This gear turns the side brush of a robot vacuum cleaner at 150 rpm, with 0.02 N m running and 0.06 stalled. Heights are from its lower face, where the gearcase carries it on a ring 9 mm across.

- Driving pinion: 10 teeth, module 0.5, 20 degrees, profile shift +0.3, at 17.5 centres, beside the gear from 0 to +4.1. The ratio is 6:1.
- Above: the motor shaft and its pinion, 6.3 across, end at +3.9 on the same axis.
- Bearing: a bore in the glass-filled PBT case, 6.11 at the top and 6.24 at -6.0, not greased for life.
- Brush hub: from below, with a socket for a 5 mm hexagon. Its top is at -7.2 and the socket's floor at -11.1. A 2.2 x 6.5 thread-forming screw holds it through a floor 1.3 thick.
- Felt washer: round the journal on top of the hub, 1 thick, with a 5.8 bore. It keeps hair out and leaves 0.2 of end play under the case.

Owners remove the brush to clear hair. We need 200,000 a year.

One moulding can be gear, shaft and brush seat together, which saves a pressed joint. I choose acetal because it runs in the plastic bore with little grease.

A 6:1 ratio needs 60 teeth. Their profile shift is -0.3, to match the pinion at 17.5 centres. Stalled, 0.06 N m at 15 mm radius is 4 N on a tooth 3.5 wide, about 8 MPa. The top at +3.5 is 0.4 below the motor shaft and its pinion. A push on the brush lifts it by the end play of 0.2, which leaves 0.2. A harder push squeezes the felt, and the gear then rubs on the motor pinion, so the part as drawn fails here. Its top must come down to +2.7. That leaves 1.2, which is all that the hub could rise before it met the case with no felt between them. A stalled tooth, then 2.7 wide, bears about 10 MPa, which is still little for acetal.

The journal is 6.0 in diameter and runs down to -7.1. Below it a 5 mm hexagon reaches the socket's floor, tapered by 0.6 degrees so that the brush comes off easily. The screw clamps the hub against its end, in a 1.75 pilot 6 deep.

Thick plastic would sink and pull the teeth out of round. A recess from below leaves a web of 1.8 and a rim of about the same, and a 2.6 core from above hollows the journal.

CAD program (CadQuery, mm):

```python
"""Brush output gear. Its lower face is at z = 19.7, and the journal points down."""

import math
import cadquery as cq

SIDES = (-1, 1)  # left, right
DRAFT = 1.0
TALL_DRAFT = 0.6
SMALL_PILOT = 1.75
SMALL_DEPTH = 5.8
BACKLASH, SHIFT = 0.1, 0.3
BRUSH_STAGE = (0.5, 10, 60)  # module, teeth of the pinion, teeth of this gear
BRUSH_GEAR_ZS = (19.7, 23.2, 23.8, 26.3)  # lower and upper face of this gear, then of the wheel that turns with its pinion
JOURNAL_D = 6
HEX_AF = 5
HEX_Z = 8.6
HUB_TOP_Z = 12.5


def polar(r, angle):
    return r * math.cos(math.radians(angle)), r * math.sin(math.radians(angle))


def teeth(module, count, shift, tip=1.0):
    """Involute spur teeth, 20 degrees, with a tooth on +x."""
    pitch, pressure = module * count / 2, math.radians(20)
    base, top, root = pitch * math.cos(pressure), pitch + module * (tip + shift), pitch - module * (1.25 - shift)
    involute = lambda a: math.tan(a) - a
    thick = module * (math.pi / 2 + 2 * shift * math.tan(pressure)) - BACKLASH / 2
    half = lambda r: math.degrees(thick / 2 / pitch + involute(pressure) - involute(math.acos(min(base / r, 1))))
    middle = root + 0.45 * (top - root)
    step = 360 / count
    left, right = SIDES
    profile = cq.Workplane("XY").moveTo(*polar(root, left * half(root)))
    for k in range(count):
        a = k * step
        profile = (
            profile
            .threePointArc(polar(middle, a + left * half(middle)), polar(top, a + left * half(top)))
            .threePointArc(polar(top, a), polar(top, a + right * half(top)))
            .threePointArc(polar(middle, a + right * half(middle)), polar(root, a + right * half(root)))
            .threePointArc(polar(root, a + step / 2), polar(root, a + step - half(root)))
        )
    return profile.close()


low, top = BRUSH_GEAR_ZS[:2]
shoulder = HUB_TOP_Z + 0.1

gear = teeth(*BRUSH_STAGE[0:3:2], -SHIFT).extrude(top - low).translate((0, 0, low))
recess = (
    cq.Workplane("XZ")
    .polyline([(4.6, low), (4.7, top - 1.8), (12.3, top - 1.8), (12.4, low)])
    .close()
    .revolve(360, (0, 0, 0), (0, 1, 0))
)
journal = cq.Workplane("XY").workplane(offset=shoulder).circle(JOURNAL_D / 2).extrude(low - shoulder)
hexagon = (
    cq.Workplane("XY", origin=(0, 0, shoulder))
    .workplane(invert=True)
    .polygon(6, HEX_AF / math.cos(math.radians(30)))
    .extrude(shoulder - HEX_Z, taper=TALL_DRAFT)
)
bore = (
    cq.Workplane("XY", origin=(0, 0, top))
    .workplane(invert=True)
    .circle(2.6 / 2)
    .extrude(top - (HEX_Z + SMALL_DEPTH + 1.8), taper=DRAFT)
)
pilot = cq.Workplane("XY").workplane(offset=HEX_Z).circle(SMALL_PILOT / 2).extrude(SMALL_DEPTH + 0.2)

result = gear.cut(recess).union(journal).union(hexagon).cut(bore).cut(pilot)
```
